Base plate of a 65 kg indoor robot, 1,000 a year; everything bolts to it. Datum: plate centre, y rearward, mm. The shell around it is 357×489 inside.
- Castors, M6 at 46 pitch: (±143,−185), (±130,205).
- Tyres 140×46, rising 10: (±140,−5), axle 42 below the underside.
- Suspension forks, x ±80: M6 at y 98.6 and 128.6; 5 mm dowels at 107.6 and 119.6 set the toe.
- Springs, 26 across, 172 N upward: (±80,52), M6 studs 34 fore and aft.
- Wheel guards, M6: (±148,−5±86).
- Battery 100×152, removed downward: (0,−130), M5 at (±11,−130±89).
- M5 screws from below: (±93,−6), (±93,200); M4: (±163.5,−125), (±163.5,122).
- M4 from above: (±70,146±30), (±130,−5±79), (±42,18±29.5), (92,−152±62); from below: (±80,−13.4).
- Pass through: motor sockets, 20, (±22,76); switch, 22, (0,219); drain plug, 20, (92,−135).
- Cooling air enters near the switch.

Nearly every neighbour screws into this plate, so the thread sets its thickness. At 6 mm an M6 thread is one diameter long and needs no nut. S235 plate is laser cut flat, 354 × 486 mm, which leaves 1.5 mm to the shell all round.

The wheel openings are 54 × 136 mm. With the tyre 10 mm up, its chord at the underside is 2 × √(70² − 32²) = 125 mm, so nearly 6 mm is left at each end for the axle's swing, and 4 mm at each side. The battery's opening is 107 × 161 mm. The springs pass holes of 34 mm.

The laser cuts outline and openings. Threads and dowel holes are made afterwards in a jig, because the dowels set the wheels' toe and need a press fit: 4.98 mm for a 5 mm dowel. The M5 screws at x ±93 and the M4 screws at ±163.5 share 5.5 mm clearance holes, so the body can settle before it is tightened. Four slots of 50 × 6 mm beside the switch let air in. The plate is powder coated with threads and fits masked.

The part in CadQuery (millimetres):

```python
"""Floor plate."""

import math
import cadquery as cq

THIN = 1.5
CLEAR = {3: 3.4, 4: 4.5, 5: 5.5, 6: 6.6}
HALF_W, HALF_L, CORNER_R = 180, 246, 13.5
PLATE_T, PLATE_GAP = 6, 3
CLEAT_Y, CLEAT_SCREW = (-125, 122), 15
POST_X = 80
POST_Y = (-6, 200)
POST_SCREW = 13
BATTERY_Y = -130
STRAP_SCREW = (11, 89)
BATTERY_HATCH = (107, 161)
DRIVER_Y = 146
DRIVER_SCREW = (70, 30)
RELAY_AT = (42, 18)
RELAY_SCREW = 29.5
RELEASE_Y = 219
PANEL_HOLE = 22.3
AIR_SLOT_X = 55
MOTOR_SOCKET_AT = (22, 76)
MOTOR_SOCKET_D = 20
CATCH_AT = (106, -152)
CATCH_SCREW = (-14, 62)
CATCH_DRAIN = (-14, 17)
CATCH_DRAIN_D = 20
AXLE_Y = -5
TRACK = 280
GUARD_SCREW = (148, 86)
WHEEL_WELL = (54, 136)
FRONT_CASTOR = (143, -185)
REAR_CASTOR = (130, 205)
CASTOR_HOLES = 46
COVER_SCREW = (130, 79)
ARM_X = 80
ARM_REACH = 135
ARM_DROP = 8.5
ARM_SLOPE = math.radians(17)
PIVOT_Y = AXLE_Y + ARM_REACH * math.cos(ARM_SLOPE) + ARM_DROP * math.sin(ARM_SLOPE)
BUFFER_AT = 140
FORK_Y, FORK_SCREW = PIVOT_Y - 13, 15
DOWEL_D = 5
DOWEL_AT = 6
DOWEL_PRESS = 0.02
SPRING_Y = 52
SPRING_D = 26
BRIDGE_STUD = 34
SIDES = (1, -1)


def corners(x, y, about=(0, 0)):
    return [(about[0] + i * x, about[1] + j * y) for i in SIDES for j in SIDES]


def slab(size, radius, spots=((0, 0),)):
    """Rounded blocks, as thick as the plate."""
    return cq.Workplane("XY").pushPoints(spots).rect(*size).extrude(PLATE_T).edges("|Z").fillet(radius)


POST_SCREWS = [(s * (POST_X + POST_SCREW), y) for s in SIDES for y in POST_Y]
CASTORS = [(s * x, y) for s in SIDES for x, y in (REAR_CASTOR, FRONT_CASTOR)]
CASTOR_SCREWS = [spot for castor in CASTORS for spot in corners(CASTOR_HOLES / 2, CASTOR_HOLES / 2, castor)]
GUARD_SCREWS = corners(*GUARD_SCREW, (0, AXLE_Y))
FORK_SCREWS = corners(ARM_X, FORK_SCREW, (0, FORK_Y))
DOWELS = corners(ARM_X, DOWEL_AT, (0, FORK_Y))
BUFFERS = [(s * ARM_X, PIVOT_Y - BUFFER_AT) for s in SIDES]
COVER_SCREWS = corners(*COVER_SCREW, (0, AXLE_Y))
RELAY_SCREWS = corners(RELAY_AT[0], RELAY_SCREW, (0, RELAY_AT[1]))
CATCH_SCREWS = [(CATCH_AT[0] + CATCH_SCREW[0], CATCH_AT[1] + s * CATCH_SCREW[1]) for s in SIDES]
BRIDGE_STUDS = corners(ARM_X, BRIDGE_STUD, (0, SPRING_Y))
STRAP_SCREWS = corners(*STRAP_SCREW, (0, BATTERY_Y))
DRIVER_SCREWS = corners(*DRIVER_SCREW, (0, DRIVER_Y))
CLEAT_SCREWS = [(s * (HALF_W - THIN - CLEAT_SCREW), y) for s in SIDES for y in CLEAT_Y]
MOTOR_SOCKETS = [(s * MOTOR_SOCKET_AT[0], MOTOR_SOCKET_AT[1]) for s in SIDES]
PLATE_THREADS = {6: CASTOR_SCREWS + GUARD_SCREWS + FORK_SCREWS + BRIDGE_STUDS, 5: STRAP_SCREWS, 4: BUFFERS + DRIVER_SCREWS + COVER_SCREWS + RELAY_SCREWS + CATCH_SCREWS}


def make_floor_plate():
    """The datum of the chassis, from its underside"""
    plate = (
        slab((2 * (HALF_W - PLATE_GAP), 2 * (HALF_L - PLATE_GAP)), CORNER_R - 1.5)
        .cut(slab(WHEEL_WELL, 6, [(s * TRACK / 2, AXLE_Y) for s in SIDES]))
        .cut(slab(BATTERY_HATCH, 3, [(0, BATTERY_Y)]))
        .faces(">Z").workplane(origin=(0, 0, 0))
        .pushPoints([(s * ARM_X, SPRING_Y) for s in SIDES]).hole(SPRING_D + 8)
        .pushPoints(MOTOR_SOCKETS).hole(MOTOR_SOCKET_D + 0.3)
        .pushPoints([(0, RELEASE_Y)]).hole(PANEL_HOLE)
        .pushPoints([(CATCH_AT[0] + CATCH_DRAIN[0], CATCH_AT[1] + CATCH_DRAIN[1])]).hole(CATCH_DRAIN_D + 4)
        .pushPoints(DOWELS).hole(DOWEL_D - DOWEL_PRESS)
        .pushPoints(POST_SCREWS + CLEAT_SCREWS).hole(CLEAR[5])
        .pushPoints(corners(AIR_SLOT_X, 7, (0, RELEASE_Y))).slot2D(50, 6).cutThruAll()  # air for the boards
    )
    for d, spots in PLATE_THREADS.items():
        plate = plate.pushPoints(spots).hole(d)
    return plate


result = make_floor_plate()
```
